This is the support between a scooter seat and one armrest. Use the seat's centreline and the axis of the socket under the seat as datum.

The socket is a square steel tube, 22.6 mm inside, open at 175 mm from the centreline. A 6 mm detent pin crosses it fore and aft at 100 mm, and an M6 bolt vertically at 160 mm. Socket, pin and bolt are turned 6° about the socket's axis, so that the support leans back. The armrest turns on an M8 bolt that lies crosswise, 268 mm out and 271 mm up along that lean, which puts it 28 mm behind the socket's axis. The armrest's frame is a channel, 22.8 mm wide inside, and fits round the support; its web passes 17 mm above the pivot. A 6 mm steel lug, welded to the front of the support, reaches 52 mm ahead of the pivot and carries the web when the armrest is down.

Someone getting up leans on the armrest with 400 N, 150 mm ahead of the pivot. Outdoor use; 24,000 a year.

One bent tube joins socket and pivot without a weld at the corner. Its diameter is 22 mm, which slides into both the 22.6 mm socket and the 22.8 mm channel.

The load acts 150 − 28 = 122 mm ahead of the socket's axis. It twists the lower leg by 400 × 122 = 49 Nm and bends it by 37 Nm at the socket's mouth. The worst place is the vertical bolt hole just inside. With a 2.5 mm wall, about 75 MPa of bending and 36 MPa of shear combine there to about 98 MPa. S355 leaves a margin of 3.6 for rough use.

The bend has a centreline radius of 60 mm. It ends 33 mm outside the socket, so only straight tube goes in, for a length of 100 mm. The upper end stops 12 mm above the pivot, 5 mm below the channel's web.

The tube is CNC-bent first and drilled afterwards, so that the bend cannot shift the three cross holes.

The part in FreeCAD (millimetres):

```python
"""Arm tube.

The origin is on the armrest's pivot, with x outward and z up along the support.
The seat's centreline lies at x = -268 and the socket's axis at z = -271.
"""

import FreeCAD as App
import Part
from FreeCAD import Vector

ARM_X = 268
ARM_DROP = 271
ARM_D = 22
ARM_WALL = 2.5
ARM_BEND = 60
ARM_END = 75
ARM_PIN_X = 100
ARM_BOLT_X = 160
ARM_TOP = 12


def bent_rod(radius):
    bend_z = ARM_BEND - ARM_DROP
    upright = Part.makeCylinder(
        radius, ARM_TOP - bend_z, Vector(0, 0, bend_z), Vector(0, 0, 1)
    )
    disc = Part.Face(Part.Wire(Part.makeCircle(radius, Vector(0, 0, bend_z))))
    bend = disc.revolve(Vector(-ARM_BEND, 0, bend_z), Vector(0, 1, 0), 90)
    level = Part.makeCylinder(
        radius,
        ARM_X - ARM_END - ARM_BEND,
        Vector(-ARM_BEND, 0, -ARM_DROP),
        Vector(-1, 0, 0),
    )
    return upright.multiFuse([bend, level]).removeSplitter()


arm = bent_rod(ARM_D / 2).cut(bent_rod(ARM_D / 2 - ARM_WALL))

top_hole = Part.makeCylinder(
    8.1 / 2, 2 * ARM_D, Vector(-ARM_D, 0, 0), Vector(1, 0, 0)
)
pin_hole = Part.makeCylinder(
    6.2 / 2,
    2 * ARM_D,
    Vector(ARM_PIN_X - ARM_X, -ARM_D, -ARM_DROP),
    Vector(0, 1, 0),
)
bolt_hole = Part.makeCylinder(
    6.2 / 2,
    2 * ARM_D,
    Vector(ARM_BOLT_X - ARM_X, 0, -ARM_DROP - ARM_D),
    Vector(0, 0, 1),
)

result = arm.cut(top_hole).cut(pin_hole).cut(bolt_hole)
Part.show(result)
```
